Design the connector that takes air from a disposable disc filter to the fixed air port of a pipette controller. 20,000 are needed a year. All parts share one vertical axis; heights are from the top face of the filter's disc.

- The filter has a round hub, 6.6 mm in diameter and 9 mm high, open at its top.
- The port has a flat ceiling at 17.8 mm. From it a spigot points down 5 mm: 4.0 mm in diameter at the root, 3.8 mm at 4.2 mm down, 3.2 mm at the tip.
- Between 0.5 and 8.6 mm the connector passes through a 10.4 mm hole. Above that it has 12 mm.
- It must hold 30 kPa of pressure or vacuum, and press the filter lightly downward.
- The filter is screwed up into place, turning about 3.5 times against the port. When unscrewed, the connector must come away with the filter, not stay on the port.
- Users change the filter by hand, and autoclave the connector at 121 °C for 20 minutes.

Two joints are needed, and the one on the filter must hold harder. The connector is therefore a silicone sleeve that grips the hub over its full height but touches the spigot's side only with a lip.

The lower bore is 6.0 mm and stretches by a tenth over the 6.6 mm hub. Contact there is π x 6.6 x 9 = 187 mm². The lip is 3.2 mm across and 1 mm long, so on the 3.9 mm spigot it touches about 12 mm². It seals, turns with little drag and lets go first. Below the lip the bore is 4.2 mm, clear of the spigot. A funnel above it, 4.8 mm at the mouth, leads the 3.2 mm tip in.

The sleeve is 18.1 mm long in a space of 17.8, and that 0.3 mm of squeeze presses the filter down. Its outside is 9.6 mm; stretched on the hub it swells to about 10.0, which still passes the 10.4 mm hole.

Silicone stays elastic through the autoclave. The sleeve is pressed in a mould: the bores narrow towards the lip and the funnel opens the other way, so both sides pull straight.

The part in FreeCAD (millimetres):

```python
"""Filter seat."""

import FreeCAD as App
import Part
from FreeCAD import Vector

PORT_Y = -9
SEAT_D = 9.6
FILTER_T = 4.5
FILTER_Y = -32.8


def turned(*points):
    """A body of revolution about z, from (radius, z) corners."""
    corners = [Vector(r, 0, z) for r, z in points]
    profile = Part.Face(Part.makePolygon(corners + corners[:1]))
    return profile.revolve(Vector(0, 0, 0), Vector(0, 0, 1), 360)


# A sleeve that is stretched over the filter's hub; only a lip seals on the port's spigot, so it comes away with the filter
length = PORT_Y - 1.5 - FILTER_Y - FILTER_T + 0.3

result = turned((3, 0), (SEAT_D / 2, 0), (SEAT_D / 2, length - 1.5), (3.6, length), (2.4, length), (1.6, length - 1.1), (1.6, length - 2.1),
                (2.1, length - 2.8), (2.1, 9.3), (3, 9.3))
Part.show(result)
```
